Design the front post of a jar turntable's entry. It holds two guide rails and the bar under the transfer plate.

Heights are from its foot, which an M8 bolt pulls onto a flat arm. The 32 x 2 mm rails have middles at 95 and 155 mm. Their outer faces lie 8 mm from the post's axis, toward the table's axis, with an M4 screw through each.

The 10 mm round bar lies at 71.3 mm. From above, it leaves the post 75.4° anticlockwise from the line to the table's axis, and passes 1.5 mm outside the post's axis. Its end has upright flats 7.9 mm apart, an M5 thread, and stops 4 mm from the post's axis. It needs ±1.5 mm of height setting, but mustn't turn under a 15 N jar.

The queue pushes the upper rail with 40 N. Expect leaks and detergent. 300 a year.

The bar's end decides most of this post. It sits in an upright pocket, 8 mm wide, so a jar can turn it by 1° at most. The pocket is 17 mm high: 10 for the bar, 3 for the setting, and the rest because the bar must clear the rounded ends.

An M5 screw holds the bar from the other side, through a 5.5 mm slot with 3 mm of travel. A milled seat, 11 mm wide, gives its washer a flat face at every height. A post 20 mm thick is ample: 40 N × 155 mm on the tapped foot's 765 mm³ gives 8 MPa.

A flat, 8 mm from the axis, runs down 112 mm from the top and seats both rails, with M4 threads 10 mm deep. The post is 172 mm high, 1 mm above the upper rail.

It is bright stainless 304 bar, turned at both ends, milled, tapped and polished, so it wipes clean.

CAD program (FreeCAD, mm):

```python
"""Front entry post."""

import math
import FreeCAD as App
import Part
from FreeCAD import Vector

DISC_Z = 480  # entry height at its highest setting
RAIL_ID = 515
RAIL_T = 2
RAIL_RISES = (18, 78)  # the rails' middles above the disc
ENTRY_W = 115  # between the rails' ends: passes a 110 mm container
POST_D, POST_L, POST_CHAMFER, POST_FLAT_CHAMFER = 20, 172, 1.5, 1
POST_FLAT, POST_FLAT_L = 8, 112  # the flat for the rails: from the axis, and down from the top
POST_SINK = 5.2  # clears the rail screws' heads
POST_RAIL_THREAD, POST_RAIL_DRILL = 10, 13  # M4
POST_FOOT_THREAD, POST_FOOT_DRILL = 18, 24  # M8
ARM_T = 8
PLATE_T = 1.5
PLATE_RISE = 0.8
BAR_D, BAR_OUT = 10, 1.5  # the bar lies outboard of the posts' axes, clear of the plate's nose
BAR_SET = 3  # slots in the entry posts set the plate's height to the disc's
BAR_FLATS = 8
POCKET_IN, POCKET_L = 4, 17  # for the bar's ends: the floor from the post's axis, and the length
SPOT_D, SPOT_OUT = 11, 6  # the washer's seat round the slot, from the post's axis
DECK_DROP = 85  # from the disc's face to the deck
EDGE = 0.5
TAP_DRILL = {4: 3.3, 5: 4.2, 6: 5, 8: 6.8, 12: 10.2}
CLEAR = {4: 4.5, 5: 5.5, 6: 6.6, 8: 9}  # ISO 273
DECK_Z = DISC_Z - DECK_DROP
POST_Z = DECK_Z + ARM_T
POST_R = RAIL_ID / 2 + RAIL_T + POST_FLAT
POST_RAIL_ZS = [DISC_Z + rise - POST_Z for rise in RAIL_RISES]
ENTRY_POST_Y = (ENTRY_W + POST_D) / 2
ENTRY_POST_ANGLE = math.degrees(math.asin(ENTRY_POST_Y / POST_R))
ENTRY_ANGLES = (180 + ENTRY_POST_ANGLE, 180 - ENTRY_POST_ANGLE)  # front, rear
BAR_Z = DISC_Z + PLATE_RISE - PLATE_T - BAR_D / 2


def polar(radius, angle):
    return radius * math.cos(math.radians(angle)), radius * math.sin(math.radians(angle))


def tapped_hole(d, thread, drill, mouth):
    """What drill, tap and countersink take from a blind hole, from z = 0 downward."""
    core = TAP_DRILL[d] / 2
    points = [(0, 0), (0, -drill - 0.6 * core), (core, -drill), (core, -thread), (d / 2, -thread), (d / 2, (d - mouth) / 2), (mouth / 2, 0), (0, 0)]
    profile = Part.Face(Part.makePolygon([Vector(x, 0, z) for x, z in points]))
    return profile.revolve(Vector(0, 0, 0), Vector(0, 0, 1), 360)


def upright_slot(centres, width, start, end):
    """A slot's prism along x, from start to end, its length along z."""
    h, r = centres / 2, width / 2
    outline = [
        Part.LineSegment(Vector(start, r, -h), Vector(start, r, h)),
        Part.Arc(Vector(start, r, h), Vector(start, 0, h + r), Vector(start, -r, h)),
        Part.LineSegment(Vector(start, -r, h), Vector(start, -r, -h)),
        Part.Arc(Vector(start, -r, -h), Vector(start, 0, -h - r), Vector(start, r, -h)),
    ]
    face = Part.Face(Part.Wire([curve.toShape() for curve in outline]))
    return face.extrude(Vector(end - start, 0, 0))


def make_post():
    """The flat faces -x."""
    rail_hole = tapped_hole(4, POST_RAIL_THREAD, POST_RAIL_DRILL, POST_SINK)
    foot_hole = tapped_hole(8, POST_FOOT_THREAD, POST_FOOT_DRILL, CLEAR[8])
    post = Part.makeCylinder(POST_D / 2, POST_L)
    post = post.makeChamfer(POST_CHAMFER, [e for e in post.Edges if e.CenterOfMass.z > POST_L - 0.1])
    post = post.makeChamfer(EDGE, [e for e in post.Edges if e.CenterOfMass.z < 0.1])
    post = post.cut(Part.makeBox(POST_D, POST_D, POST_FLAT_L, Vector(-POST_FLAT - POST_D, -POST_D / 2, POST_L - POST_FLAT_L)))
    c = POST_FLAT_CHAMFER  # chamfer along the flat's upper edge
    corners = [(-c, 0), (0, -c), (c, 0), (0, c), (-c, 0)]
    diamond = Part.Face(Part.makePolygon([Vector(-POST_FLAT + x, -POST_D, POST_L + z) for x, z in corners]))
    post = post.cut(diamond.extrude(Vector(0, 2 * POST_D, 0)))
    for z in POST_RAIL_ZS:
        post = post.cut(rail_hole.rotated(Vector(0, 0, 0), Vector(0, 1, 0), -90).translated(Vector(-POST_FLAT, 0, z)))
    post = post.cut(foot_hole.rotated(Vector(0, 0, 0), Vector(1, 0, 0), 180))
    return post.removeSplitter()


post = make_post()
across = App.Placement(
    Vector(*polar(BAR_OUT, 180 - ENTRY_ANGLES[0]), BAR_Z - POST_Z),
    App.Rotation(Vector(0, 0, 1), 90 - ENTRY_ANGLES[0]),
)  # x toward the other entry post
cuts = [
    upright_slot(POCKET_L - BAR_FLATS, BAR_FLATS, POCKET_IN, POCKET_IN + POST_D),  # takes the bar's flats
    upright_slot(BAR_SET, SPOT_D, -SPOT_OUT - POST_D, -SPOT_OUT),  # the washer's seat
    upright_slot(BAR_SET, CLEAR[5], -POST_D, POST_D),
]
for tool in cuts:
    post = post.cut(tool.transformed(across.toMatrix()))

result = post.removeSplitter()
Part.show(result)
```
